- Keeps condensation that drips from a hot deck off the main circuit board of a sealed pool robot.
- Datum: the middle of the board's upper face. The board is 130 x 84 x 1.6 mm, with 3.2 mm holes at (±60, ±37). Under each hole stands a hull boss with a pilot for a 2.9 mm screw.
- Plugs enter at the board's edges. Fore edge: x -42, -21, 0, 21, 42. Aft edge: x 20. Right edge: y -22 and 2. Left edge: y 3 and -14.
- Room: 22 mm above the board, 10 mm beyond its edges.
- The board carries a lithium battery's charger, fuse and motor drivers, up to 3.2 A.
- 30,000 a year. All leads must unplug with the cover in place.

Next to a lithium charger the cover should not feed a fire, so it is flame-retardant ABS, moulded with 1.8 mm walls. It is a tray 140 x 94 mm at the rim and 16 mm high over the board. Between the doors the rim hangs 4 mm below the board's upper face, so drops fall clear of the edge.

Four hollow posts stand on the board at its holes. The screw heads sit 2 mm above the board, deep in the posts, and each screw clamps cover and board to the hull's boss together. That saves a second set of screws. But the posts are open through the roof, 6.6 mm wide, and a bare screw head doesn't seal its 3.3 mm hole: water that runs into a post would creep down to the board. So once the screws are driven, neutral silicone is laid 3 mm deep over each head, right across the post's bore. Whoever takes the board out must dig it out first and lay it afresh afterwards.

The plugs go in through four doors, open at the rim and 16 mm high, up to 12 mm above the board. The fore one is 104 mm wide and serves five plugs. Over a door the wall ends only 4 mm outside the board's edge, where water off the roof would drip on the plugs. So each door has an eave along its top, 5 mm deep and 1.8 mm thick. It ends 9 mm outside the board, within the 10 mm of room, and the core forms its underside. It falls outward by 10 degrees, as drops could creep back to the wall under a level one, and 11 mm stay clear under its lip for the plugs. Drops that run down a lead would still reach its plug, so the leads' designer is asked to let each lead dip 5 mm below its plug, just outside the eave. The sides lean 3.5 degrees and the doors 3 degrees, so the mould's core can shut on the cavity there without scuffing, and no slides are needed.

CAD program (build123d, mm):

```python
"""Board cover. A drip cover; z = 0 is the board's upper face."""

from math import acos, cos, radians, tan
from build123d import *

DRAFT = 0.7  # on bosses and ribs
COVER_DRAFT = 3.5
BOARD_SIZE = (130, 84)
BOARD_HOLES = [(x, y) for x in (-60, 60) for y in (-37, 37)]
EAVE_OUT, EAVE_LOW, EAVE_T, EAVE_FALL = 9, 11, 1.8, 10  # how far its lip stands outside the board and how high over it, its thickness, and its fall in degrees


def slope(angle):
    return tan(radians(angle))


def rounded(corners, plane=Plane.XY, inset=0.0):
    """A closed outline through corners (u, v, radius), anticlockwise, moved inward by inset."""
    edges, ends = [], []
    for before, here, after in zip(corners[-1:] + corners[:-1], corners, corners[1:] + corners[:1]):
        point, radius = Vector(*here[:2]), here[2] if len(here) > 2 else 0
        come, go = (point - Vector(*before[:2])).normalized(), (Vector(*after[:2]) - point).normalized()
        half, hand = acos(come.dot(go)) / 2, 1 if come.cross(go).Z > 0 else -1
        within = (go - come).normalized()
        point += within * (hand * inset / cos(half))
        radius = radius and radius - hand * inset
        ends.append((point - come * radius * tan(half), point + go * radius * tan(half)))
        if radius:
            edges.append(Edge.make_three_point_arc(ends[-1][0], point + within * radius * (1 / cos(half) - 1), ends[-1][1]))
        edges.append(None)
    lines = iter(Edge.make_line(a[1], b[0]) for a, b in zip(ends, ends[1:] + ends[:1]))
    return plane.from_local_coords(Wire([edge or next(lines) for edge in edges]))


def post(at, root, tip, d, draft=DRAFT):
    """A boss or core pin along z, d across at its tip."""
    long, base = abs(tip - root), Plane((*at[:2], root), z_dir=(0, 0, tip - root))
    return Solid.make_cone(d / 2 + long * slope(draft), d / 2, long, base) if draft else Solid.make_cylinder(d / 2, long, base)


def rib(x, y, root, tip, draft=DRAFT, rise=0.0):
    """A rib along z that spans x and y at its tip; with rise, root and tip climb along y by that slope."""
    grow = abs(tip - root) * slope(draft)
    (x0, x1), (y0, y1) = sorted(x), sorted(y)
    outline = lambda g, z: Wire.make_polygon([(u, v, z + rise * v) for u, v in [(x0 - g, y0 - g), (x1 + g, y0 - g), (x1 + g, y1 + g), (x0 - g, y1 + g)]])
    return Solid.make_loft([outline(grow, root), outline(0, tip)], ruled=True)


def drafted(corners, root, tip, inset=0.0, draft=1.0, rise=0.0):
    """A block along z with these corners at its root; with rise, root and tip climb along y by that slope."""
    shear = lambda z: Matrix([[1, 0, 0, 0], [0, 1, 0, 0], [0, rise, 1, z], [0, 0, 0, 1]])
    if not rise:
        return Solid.extrude_taper(Face(rounded(corners, Plane.XY.offset(root), inset)), Vector(0, 0, tip - root), draft)
    return Solid.make_loft([rounded(corners, inset=inset + abs(z - root) * slope(draft)).transform_geometry(shear(z)) for z in (root, tip)], ruled=True)


def tray(corners, root, tip, radius, draft, inset=0.0, rise=0.0):
    """A drafted block with its far edge rounded."""
    block = drafted(corners, root, tip, inset, draft, rise)
    return block.fillet(radius, block.faces().sort_by(Axis.Z)[-1 if tip > root else 0].edges())


def oblong(w, h, r, at=(0, 0)):
    return [(at[0] + u * w / 2, at[1] + v * h / 2, r) for u, v in [(-1, -1), (1, -1), (1, 1), (-1, 1)]]


def turned(points):
    """A body of revolution about z from (radius, z)."""
    return Solid.revolve(Face(Wire.make_polygon([(r, 0, z) for r, z in points])), 360, Axis.Z)


(long, wide), high = BOARD_SIZE, 16
with BuildPart() as cover:
    add(tray(oblong(long + 10, wide + 10, 7), -4, high, 3, COVER_DRAFT))
    add(tray(oblong(long + 6.4, wide + 6.4, 5.2), -4, high - 1.8, 1.2, COVER_DRAFT), mode=Mode.SUBTRACT)
    add([post(at, high - 1, 0, 9.2) for at in BOARD_HOLES])
    add([turned([(0, -1), (1.65, -1), (1.65, 2), (3.1, 2), (3.3, high + 1), (0, high + 1)]).translate((*at, 0)) for at in BOARD_HOLES], mode=Mode.SUBTRACT)  # open above: silicone over each screw's head keeps water out
    add([rib(x, y, -5, 12, 3) for x, y in [((-52, 52), (40, 50)), ((12, 28), (-50, -40)), ((60, 75), (-28, 10)), ((-75, -60), (-26, 26))]], mode=Mode.SUBTRACT)  # doors for the plugs
    # an eave over each door, 0.5 short of its sides, so that the core can form the underside; it falls outward, so that drops leave at its lip
    add([Rot(0, 0, turn) * Pos(0, edge / 2, EAVE_LOW + EAVE_OUT * slope(EAVE_FALL)) * rib(x, (2.7, EAVE_OUT), 0, EAVE_T, rise=-slope(EAVE_FALL))
         for turn, edge, x in [(0, wide, (-51.5, 51.5)), (180, wide, (-27.5, -12.5)), (-90, long, (-9.5, 27.5)), (90, long, (-25.5, 25.5))]])

result = cover.part
```
